A drive wheel of a transport robot has a polyurethane tread, 160 mm in diameter and 45 mm wide, moulded onto this part, which sits on a 20 mm axle with a 6 mm key, 20 mm long and standing 2.5 mm out of the shaft. Taking the face of the axle's spacer as datum, the wheel's inner side lies on it and the axle ends 26 mm out; a 32 mm washer with its screw, 15.3 mm high together, clamps the part there and must not stand out past the wheel. Each wheel carries 490 N and up to 34 N m on floors that are mopped wet, and 400 are made a year.

A round part with one precise bore is turned, and 6061 aluminium keeps the wheel light without rusting on wet floors. Rim, dish and bore are cut in one chucking, so that they run true to each other.

The centre is 27 mm thick, 1 mm more than the axle's length, so the washer presses on the hub and not on the shaft. The outer side is dished 18 mm deep and 126 mm wide, which hides the 15.3 mm of washer and screw.

The keyway is broached 6 mm wide. At 34 N m the key pushes with 3,400 N on about 14 x 2.5 mm, 97 MPa, well below the alloy's yield.

The rim is 146 mm in diameter, which leaves 7 mm of tread. Two grooves, 6 mm wide and 2 mm deep, lock the tread sideways. Knurling and a primer keep it from creeping round under torque.

The model, in build123d:

```python
"""Wheel hub. Its rim is grooved, so that the tread can't walk off, and knurled, so that it can't creep round; the knurl isn't drawn.

The axle lies along z, which runs outward from the robot's centre line; the spacer's face is at z = HUB_IN, 202.5 mm.
"""

from build123d import *

LEAD_IN = 0.5
WHEEL_W = 45
TRACK = 450
HUB_D = 146
HUB_DISH_D = 126
HUB_DISH = 18
HUB_IN = TRACK / 2 - WHEEL_W / 2
RIM_GROOVE_W, RIM_GROOVE_D, RIM_GROOVES = 6, 142, (TRACK / 2 - 14, TRACK / 2 + 8)  # they key the tread to the hub
HUB_FACE = HUB_IN + WHEEL_W - HUB_DISH
AXLE_D = 20
WHEEL_KEY = (6, 20, 3.5, HUB_IN + 13)
HUB_KEYWAY = 2.8
CUT = Mode.SUBTRACT


def block(x, y, z, mode=Mode.ADD):
    """A block between two faces each in x, y and z."""
    with Locations(tuple(sum(pair) / 2 for pair in (x, y, z))):
        Box(*(abs(b - a) for a, b in (x, y, z)), mode=mode)


def outline(points, mode=Mode.ADD):
    """A polygon through the points, whichever way they run."""
    points = list(points)
    area = sum(a[0] * b[1] - b[0] * a[1] for a, b in zip(points, points[1:] + points[:1]))
    Polygon(*(points if area > 0 else points[::-1]), align=None, mode=mode)


def turned(profile):
    """A piece turned about z from its profile of (radius, z)."""
    with BuildPart() as piece:
        with BuildSketch(Plane.XZ):
            outline(profile)
        revolve(axis=Axis.Z)
    return piece.part


RIM = [(HUB_D / 2, HUB_IN), *[corner for z in RIM_GROOVES for corner in ((HUB_D / 2, z), (RIM_GROOVE_D / 2, z), (RIM_GROOVE_D / 2, z + RIM_GROOVE_W), (HUB_D / 2, z + RIM_GROOVE_W))],
       (HUB_D / 2, HUB_IN + WHEEL_W)]

bore, dish, out, c = AXLE_D / 2, HUB_DISH_D / 2, HUB_IN + WHEEL_W, LEAD_IN
with BuildPart() as hub:
    add(turned([(bore + c, HUB_IN), *RIM, (dish + 1, out), (dish, out - 1), (dish, HUB_FACE), (bore, HUB_FACE), (bore, HUB_IN + c)]))
    block((0, bore + HUB_KEYWAY), (-WHEEL_KEY[0] / 2, WHEEL_KEY[0] / 2), (HUB_IN, out), CUT)

result = hub.part
```
